At both ends of a robot a formed ABS panel hangs in front of the frame. Two of these parts support its lower edge on the steel bumper bar; 480 are needed a year.

Datum: the screw's centre on the bar's flat top, with x toward the panel.

- Bar: an M4 screw comes from below, through a slot.
- Panel: its inner face is at x = 39 mm at a height of 30 mm, and slopes back toward the frame by 15° as it goes down.
- The panel's lower edge turns in toward the frame. This lip and its rounded corner fill the heights from 8 to 20 mm, and end at x = 8.5 mm.
- The rear panel is bonded on for good, with 0.1 mm for glue. The front panel comes off at service, by an M4 screw from outside, square to its face. One design must serve both.
- Load: 100 N on the panel's edge, all on one foot.

The panel's lip stands between the screw and the surface to be held, so the part has to climb over it. A post 16 mm square rises 22 mm beside the lip; above that an arm, 16 mm high, reaches out to a pad 40 mm wide. The pad's face leans 15° with the panel.

It is printed in ABS, which bonds to the rear panel and needs no mould. A 100 N push, 30 mm up, bends the post with 3 N m. Its section modulus of about 630 mm³ at the insert's hole gives 4.8 MPa, low enough for a print that is loaded across its layers.

Two holes of 5 mm, each 10 mm deep, take hot-set M4 inserts. One is in the base for the bar's screw. The other is square to the pad for the front panel's screw, and stays empty behind the bonded rear panel.

CAD program (build123d, mm):

```python
"""End foot."""

import math
from build123d import *

END_LEAN = 15
LUG_H = 16
LUG_W = 16
LUG_FOOT = (7, 40)
FOOT_L = 39
FOOT_RISE = 22
INSERT_L = 8


def outline(points):
    """A sketch through corners (u, v) or (u, v, radius)."""
    turn = sum(a[0] * b[1] - a[1] * b[0] for a, b in zip(points, points[1:] + points[:1]))
    with BuildSketch() as sketch:
        Polygon(*[p[:2] for p in points][::1 if turn > 0 else -1], align=None)
        for u, v, *radius in points:
            if radius:
                fillet(sketch.vertices().sort_by_distance((u, v, 0))[0], radius[0])
    return sketch.sketch


def facing(point, way, along=None):
    """A place whose z points that way."""
    return Plane(point, along or ((0, 1, 0) if abs(way[0]) > 0.5 else (1, 0, 0)), way).location


DOWN = (0, 0, -1)
AHEAD = (1, 0, 0)
STANDING = (Align.CENTER, Align.CENTER, Align.MIN)


def leaning(way, angle):
    """A level direction, raised by the angle."""
    return (way[0] * math.cos(math.radians(angle)), way[1] * math.cos(math.radians(angle)), math.sin(math.radians(angle)))


length = FOOT_L
lean = -END_LEAN
rise = FOOT_RISE
screwed = True

neck, pad = LUG_W / 2, LUG_FOOT[1] / 2
half = [(-8, neck, 3), (length - LUG_FOOT[0], neck, 3), (length - LUG_FOOT[0], pad), (length + 5, pad)]
with BuildPart() as block:
    extrude(Plane.XY.offset(rise) * outline([*half, *((x, -y, *r) for x, y, *r in half[::-1])]), LUG_H)
    if rise:
        with BuildSketch():
            RectangleRounded(16, LUG_W, 3)
        extrude(amount=rise)
    with Locations(facing((length, 0, rise + LUG_H / 2), leaning(AHEAD, lean))):
        Box(2 * LUG_FOOT[1], 2 * LUG_H, 20, align=STANDING, mode=Mode.SUBTRACT)
        if screwed:
            Hole(2.5, INSERT_L + 2)
    with Locations(facing((0, 0, 0), DOWN)):
        Hole(2.5, INSERT_L + 2)

result = block.part
```
